This piece joins a servo motor to a ball-screw axis on an outdoor robot. On half of the axes it stands upright with the motor on top, in the rain.

Motor side: 60 mm square flange, spigot 50, four holes on a 70 circle at 45°, shaft 14 × 30 long. Axis side: a 60 mm square face with M5 threads on the same circle. From it a bearing pair, 28 across, stands 2 mm proud; its outer rings must be clamped and its inner rings left free. The screw's end reaches 35 mm out of that face, 10 across, with a bearing nut of 17 across flats on its first 12 mm. A coupling, 32 across and 36 long, joins the shafts, whose ends should stand 7 mm apart. Its two clamp screws are tightened from the side after assembly. Water must not reach the bearings; a 10 × 22 × 7 shaft seal is available. Peak thrust is 2 kN. We use 120 a year.

The shafts set the length: 35 + 7 + 30 = 72 mm between the two faces. I make the neck 71.7 long with a recess 1.7 deep for the bearings. It then stands on their outer rings, 0.3 mm clear of the axis's face, and the screws clamp the rings. A 24 mm relief keeps it off the inner ones, and a 21 mm bore passes the bearing nut.

It is milled from 60 mm square bar in 6061. The seats for motor and seal and the 21 mm bore come from one clamping, from the motor's end. The bearings' recess opens at the other end, so the neck is turned over and trued on that bore to 0.02 mm before the recess is bored. That keeps the shafts in line.

The coupling turns in a 40 mm bore. Two opposite windows, 32 × 38, let a key reach both clamp screws. They also let rain in, so the bore's floor is level with their sills and water runs out. The seal sits in that floor, above the bearings.

An open window lets a finger reach the turning coupling, 14 mm behind the face. So each window gets a cover of 1.5 mm aluminium sheet, 40 × 44, that ends 4 mm short of the sill: water still runs out, and a finger doesn't get in. Two M3 × 6 screws hold it, in threads 6 deep and 24 apart, 5 mm from the window's edge on the motor's side. The covers go on once the coupling is tight, before the axis is first run. They are parts of their own; the model below has their threads.

Four 5.5 mm holes run the full length, so one set of long M5 screws holds motor and neck. At 2 kN each carries 500 N.

The part in build123d (millimetres):

```python
"""Motor neck. Its screws clamp the bearings' outer rings; the gap to the axis's face is filled with flange sealant.

z runs from the motor to the axis, so it points down where the motor is on top.
The axis's face is at z = -14, and the motor's at z = -86.
"""

import math
from build123d import *

HEAD_BOSS = -14
MOTOR_SIZE = 60
MOTOR_PCD = 70
MOTOR_FACE = -86
NECK_WINDOW, NECK_WINDOW_Z = (32, 38), -53
NECK_FLOOR = NECK_WINDOW_Z + NECK_WINDOW[1] / 2  # level with the sills, so that rain runs off
COVER_SCREW_X, COVER_SCREW_EDGE = 12, 5  # from the window's middle, and from its edge on the motor's side
THRUST_D, THRUST_WIDE, NECK_NIP, SCREW_SEAL = 28, 16, 0.3, (10, 22, 7)  # the neck stands on the bearings, clear of the axis's face
COARSE = {2: 0.4, 3: 0.5, 4: 0.7, 5: 0.8, 6: 1, 8: 1.25, 10: 1.5, 12: 1.75}
CLEAR = {2: 2.4, 3: 3.4, 4: 4.5, 5: 5.5, 6: 6.6, 8: 9, 10: 11, 12: 13.5}
LEAD_IN = 0.5
DOWN = (Align.CENTER, Align.CENTER, Align.MAX)
Z = Vector(0, 0, 1)


def at(point, axis=Z, across=None):
    """A place whose own z points along axis, and whose own x points across."""
    return Location(Plane(origin=point, x_dir=across, z_dir=axis))


def polar(radius, angle):
    return radius * math.cos(math.radians(angle)), radius * math.sin(math.radians(angle))


def circle_of(pcd, count, z=0, start=0, axis=Z):
    """Places on a bolt circle."""
    return [at((*polar(pcd / 2, start + k * 360 / count), z), axis) for k in range(count)]


def corners(wide, high):
    return [(u * wide / 2, v * high / 2) for u, v in ((1, 1), (-1, 1), (-1, -1), (1, -1))]


def outline(points, plane=Plane.XY):
    """A closed outline. A third number rounds that corner or, if it is negative, chamfers it."""
    area = sum(a[0] * b[1] - a[1] * b[0] for a, b in zip(points, [*points[1:], points[0]]))
    with BuildSketch() as sketch:
        Polygon(*[p[:2] for p in points[:: 1 if area > 0 else -1]], align=None)
        for u, v, size in (p for p in points if len(p) > 2 and p[2]):
            (fillet if size > 0 else chamfer)(sketch.vertices().sort_by_distance((u, v, 0))[0], abs(size))
    return plane * sketch.sketch


def rounded(points, radius):
    return [p if len(p) > 2 else (*p, radius) for p in points]


def drill(places, d, depth):
    if places:
        with Locations(*places):
            Cylinder(d / 2, depth, align=DOWN, mode=Mode.SUBTRACT)


def seat(places, d, depth):
    """A bore with a lead-in."""
    drill(places, d, depth)
    with Locations(*places):
        Cone(d / 2 - LEAD_IN, d / 2 + LEAD_IN, 2 * LEAD_IN, align=DOWN, mode=Mode.SUBTRACT)


def tap(places, size, depth):
    """A blind thread; its core hole runs three pitches further."""
    drill(places, size, depth)
    drill(places, round(size - COARSE[size], 1), depth + 3 * COARSE[size])


def flange_outline(z=0):
    return outline(rounded(corners(MOTOR_SIZE, MOTOR_SIZE), -3.6), Plane.XY.offset(z))


def neck_window():
    """A key reaches both of the coupling's screws through it."""
    return outline(rounded([(u, NECK_WINDOW_Z + v) for u, v in corners(*NECK_WINDOW)], 8.5), Plane.XZ)


def cover_screws():
    """They hold a sheet cover over each window, which keeps fingers off the coupling."""
    z = NECK_WINDOW_Z - NECK_WINDOW[1] / 2 - COVER_SCREW_EDGE
    return [at((x, side * MOTOR_SIZE / 2, z), (0, side, 0)) for side in (-1, 1) for x in (-COVER_SCREW_X, COVER_SCREW_X)]


foot = at((0, 0, HEAD_BOSS - NECK_NIP), Z)
with BuildPart() as neck:
    extrude(flange_outline(MOTOR_FACE), HEAD_BOSS - NECK_NIP - MOTOR_FACE)
    Hole(10.5)
    drill([foot], THRUST_D + 0.02, THRUST_WIDE + HEAD_BOSS - NECK_NIP)
    drill([foot], 24, 3)
    drill([at((0, 0, MOTOR_FACE), -Z)], 40, NECK_FLOOR - MOTOR_FACE)
    seat([at((0, 0, MOTOR_FACE), -Z)], 50.02, 4)  # the motor's spigot
    seat([at((0, 0, NECK_FLOOR), -Z)], SCREW_SEAL[1], SCREW_SEAL[2])
    extrude(neck_window(), MOTOR_SIZE / 2, both=True, mode=Mode.SUBTRACT)
    drill(circle_of(MOTOR_PCD, 4, HEAD_BOSS, 45), CLEAR[5], HEAD_BOSS - MOTOR_FACE)
    tap(cover_screws(), 3, 6)

result = neck.part
```
